We need the bottom contact for a 22 x 58 cartridge fuse, at 63 A. It joins the fuse's cap to a cable clamp directly below.

Take heights from the contact's level seat, which is the top of the backing spring's 0.8 mm base, and forward distances from the plane against which the cable is clamped.

- Fuse cap: 22.2 mm across, 16 mm long. The centre of its end is 2.1 forward at height 6.6. The axis leans 12 degrees forward going up.
- The cap rises out upward when the fuse is withdrawn, 1,600 times in the product's life.
- Clamp screw: axis 13 below the seat and 3 mm to one side of the fuse's middle. The clamp is 10 long with a window 12.4 wide.
- The clamp passes cable pull to the housing.
- A separate spring backs the grip from outside.

Dry indoor air, warm in service. Quantity: 100,000 a year.

The clamping plane runs down almost under the middle of the cap, and that shapes the part. The tail must turn down there, so the base has to start in front of the bend, while the cap's contact line lies above its rear edge.

I make the jaws 7 mm wide at the root and, above the bend, widen them 5 mm to the rear. They then touch the cap along about 8 mm. Plain 7 mm jaws would miss its lower part and touch along only about 5 mm.

The material is 1.5 mm half-hard copper, die-cut, bent and silver-plated. The tail is 12 mm wide, giving 3.5 A/mm² at 63 A, and is set 3 mm aside to meet the screw. At the roots, two jaws of 7 x 1.5 mm share the current at 3 A/mm². Their ends flare 30 degrees to guide the cap back in.

CAD program (FreeCAD, mm):

```python
"""Lower clip. Base on z = 0, jaws toward +z and widened to the rear, tail bent down.

Forward is +y; y = 0 is the middle of the base, 6.5 in front of the clamping plane.
"""

import math

import FreeCAD as App
import Part
from FreeCAD import Vector

POLE = 35
SIDE = POLE / 2
FUSE_D = 22.2
LOW_X, SCREW_IN = 3, 8  # clamp screw's axis, from the fuse's middle; SCREW_IN and LOWER_Z are heights above the housing's underside
CLIP_T, CLIP_R, FLARE, FLARE_L = 1.5, 1.5, 30, 2.2
TAIL_W = 12
TAIL_PAST = 4.9
LOWER_Z, LOWER_W, LOWER_JAW, LOWER_WING = 21, 7, 12.5, 5
JAWS = [(FUSE_D / 2 - CLIP_R, 90, CLIP_R), (LOWER_JAW, -FLARE, CLIP_R), (FLARE_L, 0, 0)]
LOWER_TAIL = [(LOWER_W / 2, -90, CLIP_R), (LOWER_Z - CLIP_R - SCREW_IN + TAIL_PAST, 0, 0)]


def direction(angle):
    return Vector(math.cos(math.radians(angle)), math.sin(math.radians(angle)), 0)


def strip(legs, t, way=1):
    """The section of a bent strip from the middle of its base toward one side."""
    point, heading = Vector(0, t / 2, 0), 90 - 90 * way
    left, right = [], []
    for straight, turn, radius in legs:
        end = point + direction(heading) * straight
        normal = direction(heading + 90)
        for edges, d in ((left, t / 2), (right, -t / 2)):
            edges.append(Part.makeLine(point + normal * d, end + normal * d))
        point = end
        if turn:
            turn *= way
            r = math.copysign(radius + t / 2, turn)
            centre = point + normal * r
            for edges, d in ((left, t / 2), (right, -t / 2)):
                a, b, c = [centre + direction(heading + 90 + turn * f) * (d - r) for f in (0, 0.5, 1)]
                edges.append(Part.Arc(a, b, c).toShape())
            heading += turn
            point = centre - direction(heading + 90) * r
    first, last = [Part.makeLine(right[i].Vertexes[i].Point, left[i].Vertexes[i].Point) for i in (0, -1)]
    return Part.Face(Part.Wire([first] + left + [last] + right[::-1]))


half, knee = LOWER_W / 2, CLIP_R + CLIP_T + 1.5

# jaws
width = LOWER_W + LOWER_WING
jaws = []
for way in (-1, 1):
    section = strip(JAWS, CLIP_T, way)
    section.Placement = App.Placement(Vector(0, width, 0), App.Rotation(Vector(1, 0, 0), 90))
    jaws.append(section.extrude(Vector(0, -2 * width, 0)))
clip = jaws[0].fuse(jaws[1]).removeSplitter()

# side outline, widened to the rear
points = [(half, -1), (half, 20), (-half - LOWER_WING, 20), (-half - LOWER_WING, knee + LOWER_WING), (-half, knee), (-half, -1)]
outline = Part.makePolygon([Vector(-SIDE, y, z) for y, z in points + points[:1]])
clip = clip.common(Part.Face(outline).extrude(Vector(2 * SIDE, 0, 0)))

# tail
section = strip(LOWER_TAIL, CLIP_T, -1)
section.Placement = App.Placement(Vector(LOW_X - TAIL_W / 2, 0, 0), App.Rotation(Vector(1, 1, 1), 120))  # x, y to Y, Z
tail = section.extrude(Vector(TAIL_W, 0, 0))

result = clip.fuse(tail).removeSplitter()
Part.show(result)
```
